The underside of a palm-sized drone has to be closed off. From the floor up, with the drone's middle as the origin and its nose toward -x: two pillars, 3.1 mm thick and cored for 1.4 mm screws, end at height 7.0 at (±11.5, 0); diagonal ribs reach down to 6.4; and the frame's underside, where it meets this piece's long sides, lies at 12.0 as far as |x| = 18.4 and then curves up to 13.6 at |x| = 20.5. At nose and tail, light bands stand on this piece's rim at height 13.6, following a radius of 14.2 about (±24.1, 0), with lips that hang 1.2 mm inside it at a radius of 13.1. Keep at least 3 mm off the floor. It carries no more than the bands and the odd scrape on a carpet. Air must get through its bottom to the boards above. The moulds have no slides, and 200,000 are made a year.

With almost no load to carry, this piece should above all be light: an ABS tub with 0.95 mm walls, injection moulded. Its underside lies 4.8 mm above the floor. That leaves 0.65 mm between the tub's inner face and the ribs above it.

The sides lean by 2° and the lower edge is rounded to 3 mm, so the tub leaves the mould easily and slides over a carpet. The rim is cut down to height 12.0 between the arms, where it meets the frame, and stays at 13.6 at the ends to carry the light bands.

Two wells, open below, take the screws. Their seats lie at height 6.0, so the 0.6 mm heads stay clear of the floor and the screws get 4 mm of thread in the pillars. Five slots, 1.2 x 18 mm, let air through the bottom, and take a little more mass out of it. There is also a curved slot under the nose.

The part in FreeCAD (millimetres):

```python
"""Belly cover."""

import math
import FreeCAD as App
import Part
from FreeCAD import Vector

WALL = 1.0
BELLY_WALL = 0.95
DRAFT = 0.6  # on hidden walls, ribs and pins
BODY_R, BODY_END = 14.3, 38.4
BODY_X = BODY_END - BODY_R  # centres of the round ends
SADDLE_X = 20.7  # the rim dips between the arms' roots
Z_FRAME = 12.0
Z_BAND = 13.6
BELLY_R, Z_BELLY, BELLY_FILLET, BELLY_DRAFT = 14.2, 4.8, 3, 2
CHIN_SLOT_R, CHIN_SLOT_ANGLE, Z_CHIN_SLOT = 12.5, 28, 8.4  # the slot under the nose
BELLY_SCREW_X, BELLY_VENTS, BELLY_VENT_PITCH, BELLY_VENT = 11.5, 5, 3, (1.2, 18)
Z_BELLY_SEAT = Z_BELLY + WALL + 0.2
CLEAR_D = 1.6
WELL_D = 2.7


def tan(degrees):
    return math.tan(math.radians(degrees))


def polar(r, degrees):
    return r * math.cos(math.radians(degrees)), r * math.sin(math.radians(degrees))


def slot(x, r, z):
    """A flat outline with round ends of radius r, centred at -x and x."""
    return Part.Wire([
        Part.LineSegment(Vector(-x, -r, z), Vector(x, -r, z)).toShape(),
        Part.Arc(Vector(x, -r, z), Vector(x + r, 0, z), Vector(x, r, z)).toShape(),
        Part.LineSegment(Vector(x, r, z), Vector(-x, r, z)).toShape(),
        Part.Arc(Vector(-x, r, z), Vector(-x - r, 0, z), Vector(-x, -r, z)).toShape(),
    ])


def post(x, y, d, z0, z1, draft=DRAFT):
    """A round post or core pin, d across at its free end z1 and thicker toward its root z0."""
    base, axis = Vector(x, y, z0), Vector(0, 0, math.copysign(1, z1 - z0))
    if not draft:
        return Part.makeCylinder(d / 2, abs(z1 - z0), base, axis)
    return Part.makeCone(d / 2 + abs(z1 - z0) * tan(draft), d / 2, abs(z1 - z0), base, axis)


def sector(r0, r1, a, b, z, grow=0.0):
    """The outline of a flat piece of a ring about the z axis, with each side moved out by grow."""
    r0, r1 = r0 - grow, r1 + grow

    def at(r, side):
        half = (b - a) / 2 + math.degrees(math.asin(grow / r))
        return Vector(*polar(r, (a + b) / 2 + side * half), z)

    return Part.Wire([
        Part.LineSegment(at(r0, -1), at(r1, -1)).toShape(),
        Part.Arc(at(r1, -1), at(r1, 0), at(r1, 1)).toShape(),
        Part.LineSegment(at(r1, 1), at(r0, 1)).toShape(),
        Part.Arc(at(r0, 1), at(r0, 0), at(r0, -1)).toShape(),
    ])


def belly_tub(wall=0.0):
    """The belly's skin, or the room inside it."""
    top = Z_BAND + bool(wall)
    bottom = Z_BELLY + wall
    r = BELLY_R - wall + (top - Z_BAND) * tan(BELLY_DRAFT)
    r_bottom = r - (top - bottom) * tan(BELLY_DRAFT)
    tub = Part.makeLoft([slot(BODY_X, r_bottom, bottom), slot(BODY_X, r, top)], True, True)
    edges = [e for e in tub.Edges if abs(e.CenterOfMass.z - bottom) < 0.01]
    return tub.makeFillet(BELLY_FILLET - wall, edges)


def saddle(z, way, r, lean):
    """The dip in a rim in which the arms' roots lie: it ends at z, and is open toward way."""
    y = BODY_R + 1
    points = [Vector(side * (SADDLE_X - lean), -y, z) for side in (-way, way)]
    points += [Vector(side * SADDLE_X, -y, z + way * 3) for side in (way, -way)]
    dip = Part.Face(Part.makePolygon(points + points[:1])).extrude(Vector(0, 2 * y, 0))
    edges = [e for e in dip.Edges if abs(e.CenterOfMass.z - z) < 0.01 and abs(e.CenterOfMass.y) < 0.01]
    return dip.makeFillet(r, edges)


def belly_saddle():
    return saddle(Z_FRAME, 1, 1.8, 0.1)


def chin_slot():
    """The slot in the belly's lower edge, under the nose."""
    ring = CHIN_SLOT_R, BELLY_R + 1, 180 - CHIN_SLOT_ANGLE, 180 + CHIN_SLOT_ANGLE
    bottom = Z_BELLY - 1
    plan = sector(*ring, Z_CHIN_SLOT)
    wide = sector(*ring, bottom, (Z_CHIN_SLOT - bottom) * tan(1))
    return Part.makeLoft([wide, plan], True, True).translated(Vector(-BODY_X, 0, 0))


belly = belly_tub()
for tool in (belly_tub(BELLY_WALL), belly_saddle(), chin_slot()):
    belly = belly.cut(tool)

for x in (-BELLY_SCREW_X, BELLY_SCREW_X):
    belly = belly.fuse(post(x, 0, WELL_D + 2 * WALL, Z_BELLY + WALL / 2, Z_BELLY_SEAT + 1)).removeSplitter()
    belly = belly.cut(post(x, 0, WELL_D, Z_BELLY - 1, Z_BELLY_SEAT))
    belly = belly.cut(post(x, 0, CLEAR_D, Z_BELLY, Z_FRAME, 0))

width, length = BELLY_VENT
vent = Part.Face(slot((length - width) / 2, width / 2, Z_BELLY)).extrude(Vector(0, 0, WALL))
vent.rotate(Vector(0, 0, 0), Vector(0, 0, 1), 90)
for i in range(BELLY_VENTS):
    belly = belly.cut(vent.translated(Vector((i - (BELLY_VENTS - 1) / 2) * BELLY_VENT_PITCH, 0, 0)))

result = belly.removeSplitter()
Part.show(result)
```
